A 51 kg spraying drone stands on four equal legs, each leaning outward by 15.5 degrees from body to skid.

Along the leg, from its upper stop:

- 0 to 54 mm: clamped in a socket under the body, bore 20.1 mm. A 2.9 mm tapping screw at 22 mm, from the front or rear, sets its turn.
- 396 mm: the axis of a crossbar to the opposite leg, held by a fitting with a 20.1 mm bore. An M3 screw crosses the leg at 416 mm, fore and aft.
- 550 to 585 mm: clamped in the skid's fitting, where it meets its lower stop.
- In one leg of the four, a compass of 16.8 mm diameter slides down the inside from above and is bonded at 296 to 332 mm. It must not be disturbed.
- Worst landing: 251 N upward at the skid, 55 mm outboard of the crossbar joint.
- Pesticide, mud and washing.
- 8,000 a year.

The compass rules out ordinary steel and needs a bore of about 17 mm. The fittings want 20 mm outside. A standard drawn tube of 20 x 1.5 mm meets both, so the leg is sawn stock, 585 mm long, with two drilled positions.

On slippery ground the landing bends the leg by 251 N x 55 mm = 13.8 N m at the crossbar. The tube's section modulus is 375 mm³, which gives 37 MPa. 6061-T6 yields at about 240 MPa or more, so there is plenty left for a leg that lands first. It weighs about 140 g.

The 3.4 mm hole for the crossbar's screw runs fore and aft. The leg bends sideways, so the hole lies on the neutral line and hardly weakens it. Near the top a 2.4 mm pilot hole goes through one wall only. All four legs are drilled alike, the one with the compass too. Anodising guards against spray and mud.

The model, in FreeCAD:

```python
"""Leg. z points up along it, and z = 0 is the body's underside: the upper stop lies at z = -8.1, the lower one at z = -593.1."""

import math
import FreeCAD as App
import Part
from FreeCAD import Vector

CLEAR = {3: 3.4, 4: 4.5, 6: 6.6}  # ISO 273 clearance holes
PILOT = {3: 2.4, 4: 3.2}  # for ST2.9 and ST3.9 tapping screws
FLOOR_Z = 610
GEAR_TUBE, GEAR_WALL = 20, 1.5
LEG_SPLAY = 15.5
LEG_LONG = 585
CROSSBAR_Z = 221
SLEEVE_D = 48
SKID_Z = SLEEVE_D / 2
TEE_SEAT = 15
TEE_BOLT_AT = 20
SOCKET_LOCATE = 30
LEG_AXIS = (FLOOR_Z - SKID_Z) / math.cos(math.radians(LEG_SPLAY))
CROSS_AT = (CROSSBAR_Z - SKID_Z) / math.cos(math.radians(LEG_SPLAY))


def drilled(holes):
    return [Part.makeCylinder(d / 2, deep, mouth, along) for mouth, along, d, deep in holes]


SOCKET_SEAT = TEE_SEAT + LEG_LONG - LEG_AXIS


def gear_tube(z0, z1, holes=()):
    tube = Part.makeCylinder(GEAR_TUBE / 2, z1 - z0, Vector(0, 0, z0))
    tube = tube.cut(Part.makeCylinder(GEAR_TUBE / 2 - GEAR_WALL, z1 - z0, Vector(0, 0, z0)))
    for hole in drilled(holes):
        tube = tube.cut(hole)
    return tube


LEG_SPAN = (SOCKET_SEAT - LEG_LONG, SOCKET_SEAT)
LEG_HOLES = [
    (Vector(GEAR_TUBE / 2, 0, -SOCKET_LOCATE), Vector(-1, 0, 0), PILOT[3], 5),
    (Vector(GEAR_TUBE / 2, 0, CROSS_AT - LEG_AXIS - TEE_BOLT_AT), Vector(-1, 0, 0), CLEAR[3], GEAR_TUBE + 2),
]

result = gear_tube(*LEG_SPAN, LEG_HOLES)
Part.show(result)
```
